Design the last plate of a rover's folding tail. It carries the skid on which the rover rests and slides.

Datum: the knee hinge's pin, distances rearward.
- Hinge leaf on top: 25 mm wide, underside 1 mm above the pin line, holes 15 mm apart at 6.5 mm. The knuckle's radius is 2.2 mm.
- Skid: a springy strip 20 mm wide and 0.5 mm thick. It runs along the plate's underside, loops round behind and returns along the top, where one M3 screw at 21 mm on the centre line holds it, together with a spring's anchor. Its lowest curve begins at 40.5 mm, and the plate should back it almost that far.
- Ground force with stalled motors: 8.2 N upward, 40 mm from the pin.
- All screws go in from above. The underside must be flat for the strip.

It is dragged over sand and stones. Five a year.

A flat underside and screws from above mean threads inside the plate. I use 3 mm polycarbonate with three 4 mm holes for heat-set inserts of the same length: two for the hinge and one at 21 mm for the skid. Nothing shows below, and the strip can be glued flat.

The plate is 25 mm wide, like the hinge, which leaves 2.5 mm beside the strip on each side. The weakest section is at the hinge's inserts, with 17 mm of material: 8.2 × 33.5 / 25.5 mm³ is 11 MPa, low for polycarbonate.

It ends at 38.5 mm, 2 mm before the strip starts to curve, so the curve itself stays free. But the ground pushes the strip up behind the plate's end, and bends it over the lower rear edge. That edge is drawn sharp, and must be rounded to 0.5 mm before the strip is glued on. The two rear corners have 8 mm radii, so that they glance off stones and do not snag the parachute's wrap. The front edge starts 2.6 mm behind the pin, clear of the knuckle.

Milling from sheet suits so few.

The part in FreeCAD (millimetres):

```python
"""Tail tip. The origin lies 2 mm below the knee's pin, in the plate's underside; the rear is toward -Y, and Z points up."""

import FreeCAD as App
import Part
from FreeCAD import Vector

INSERT_D = 4
PLATE_T = 3                         # all clear plates
HINGE_PITCH, HINGE_REACH = 15, 6.5
ARM_W = 25
KNUCKLE_GAP = 2.6                   # plates begin behind a knuckle
TIP_L, TIP_R, TIP_SCREW = 38.5, 8, 21


def holes(d, points):
    """Round holes through the plate."""
    return [Part.makeCylinder(d / 2, PLATE_T + 2, Vector(x, y, -1)) for x, y in points]


def row(count, pitch):
    return [(k - (count - 1) / 2) * pitch for k in range(count)]


def upright_edges(shape, y):
    """The plate's corner edges at the given y."""
    return [e for e in shape.Edges
            if abs(e.CenterOfMass.z - PLATE_T / 2) < 0.01 and abs(e.CenterOfMass.y - y) < 0.01]


ARM_ROOT_SCREWS = [(x, -HINGE_REACH) for x in row(2, HINGE_PITCH)]
TIP_KNEE_SCREWS = ARM_ROOT_SCREWS
TIP_INSERTS = [*TIP_KNEE_SCREWS, (0, -TIP_SCREW)]

tip = Part.makeBox(ARM_W, TIP_L - KNUCKLE_GAP, PLATE_T, Vector(-ARM_W / 2, -TIP_L, 0))
tip = tip.makeFillet(TIP_R, upright_edges(tip, -TIP_L))
tip = tip.makeFillet(1, upright_edges(tip, -KNUCKLE_GAP))
tip = tip.cut(holes(INSERT_D, TIP_INSERTS))

result = tip
Part.show(result)
```
